Needed: the outermost, highest stage of an operating table's lifting column. It slides on the stage inside it and carries the hydraulic valves and part of the casing. Datum: centre of its foot; x lengthwise, y across, z up.

- Inner stage: 109.6 × 149.6 mm outside; 7.2 mm gap all round for bronze blocks, each on a shim of about 0.5 mm that is chosen at assembly to set its play.
- Blocks inside at z = 13 and 120: at y = ±40 on both x faces, and at x = 0 on both y faces. Each has two M5 countersunk screws from outside, 26 mm apart across the face.
- Valve block on the −x face: M6 at y = −60, 0, 60, z = 225 and 239.
- Junction box on the same face: M4 at y = ±54, z = 146.
- Both y faces: M6 at x = −50, z = 111 (earth) and x = ±55, z = 374 (casing).
- A cap is welded on at z = 411.
- Also welded to the tube: two lugs for the pitch cylinder on the +x face, at y = ±15.8, z = 149; two for the roll cylinder on the +y face, at x = ±22.3, z = 166; and a bracket for hoses and cables on the −y face, at x = −35, z = 46 to 146.
- Lengthwise moment 2,000 N·m; 300 a year.

The gap asks for an inside of 124 × 164 mm. Drawn S355 tube of 140 × 180 × 8 mm gives that, and the shims take up its scatter, so the piece is sawn to 411 mm and then only drilled, countersunk and tapped in a jig.

Nothing slides on its outside, so I leave those faces unground. The block screws are still sunk 0.5 mm, with 12.2 mm countersinks.

The wall follows from the threads and from the load. Its 8 mm gives an M6 screw 1.3 diameters of thread, so valves, earth leads and casing stays screw straight into the tube without nuts behind them. A nut there would sit in the sliding gap. As a beam the tube sees only about 10 MPa under 2,000 N·m, with a section modulus of 208,000 mm³.

The blocks strain it far more. Their rows lie 107 mm apart, so the moment presses one row outward with 18.7 kN, or 9.3 kN a block. Taken as a frame in which the lowest 70 mm of the tube work, the foot bends to roughly 290 MPa. The lower blocks' inner screw holes lie where it bends most, and their countersinks leave 652 of the strip's 747 mm³ of section modulus. That makes about 330 MPa, and more right at the holes' edges, and S355 yields at 355 MPa. So the wall must not be thinned. This sum leaves out the pull of the pitch cylinder's lugs on the same tube. The first finished column is therefore to be loaded to 2,000 N·m, and its tube measured for lasting set, before more are made.

It is phosphated once its cap, lugs and bracket are welded on.

The model, in CadQuery:

```python
"""Top stage."""

import cadquery as cq

SIDES = (-1, 1)
EARTH_SCREW = (-50, 345)
LIFT = 184
MIDDLE_TUBE = (110, 150, 8)
TOP_TUBE = (140, 180, 8)
TOP_Z = (50 + LIFT, 461 + LIFT)
TUBE_R = 12
SLIDER_L = 46
SLIDER_PITCH = 26
SLIDER_ROWS = (13, 120)
SCREW_SUNK = 0.5
STAY_X = 55
STAY_Z = 424 + LIFT
VALVE_Z = 450
VALVE_PITCH = 30
BLOCK_SCREWS = [(y, z) for y in (-2 * VALVE_PITCH, 0, 2 * VALVE_PITCH) for z in (9, 23)]
JUNCTION_Z = 380
JUNCTION_REACH = 54
CLEAR = {3: 3.4, 4: 4.5, 5: 5.5, 6: 6.6, 8: 9, 10: 11, 16: 17}
SUNK_HEAD = {4: 8.96, 5: 11.2, 6: 13.44, 8: 17.92, 10: 22.4, 16: 33.6}

x, y, wall = TOP_TUBE
length = TOP_Z[1] - TOP_Z[0]

bore = (
    cq.Workplane("XY")
    .box(x - 2 * wall, y - 2 * wall, length, centered=(True, True, False))
    .edges("|Z")
    .fillet(TUBE_R - wall)
)
tube = (
    cq.Workplane("XY")
    .box(x, y, length, centered=(True, True, False))
    .edges("|Z")
    .fillet(TUBE_R)
    .cut(bore)
)

# On the wide faces, which bear the pitching moment, the sliding blocks lie at the corners of the guide, the tube that they run on.
spread = MIDDLE_TUBE[1] / 2 - TUBE_R - SLIDER_L / 2
wide_screws = [(u * spread + s * SLIDER_PITCH / 2, z) for z in SLIDER_ROWS for u in SIDES for s in SIDES]
narrow_screws = [(s * SLIDER_PITCH / 2, z) for z in SLIDER_ROWS for s in SIDES]
for face, screws in (("<X", wide_screws), (">X", wide_screws), ("<Y", narrow_screws), (">Y", narrow_screws)):
    tube = (
        tube.faces(face)
        .workplane(origin=(0, 0, 0))
        .pushPoints(screws)
        .cskHole(CLEAR[5], SUNK_HEAD[5] + 2 * SCREW_SUNK, 90, depth=wall)
    )

# Tapped holes for the valve block and the junction box
tube = (
    tube.faces("<X")
    .workplane(origin=(0, 0, 0))
    .pushPoints([(v, VALVE_Z + z - TOP_Z[0]) for v, z in BLOCK_SCREWS])
    .hole(6, depth=wall)
    .faces("<X")
    .workplane(origin=(0, 0, 0))
    .pushPoints([(s * JUNCTION_REACH, JUNCTION_Z - TOP_Z[0]) for s in SIDES])
    .hole(4, depth=wall)
)

# Tapped holes for the earth screws and the stays, in both narrow walls
side_screws = [(EARTH_SCREW[0], EARTH_SCREW[1] - TOP_Z[0])] + [(u * STAY_X, STAY_Z - TOP_Z[0]) for u in SIDES]
for start in (y / 2, wall - y / 2):
    tube = tube.cut(
        cq.Workplane("XZ", origin=(0, start, 0)).pushPoints(side_screws).circle(6 / 2).extrude(wall)
    )

result = tube
```
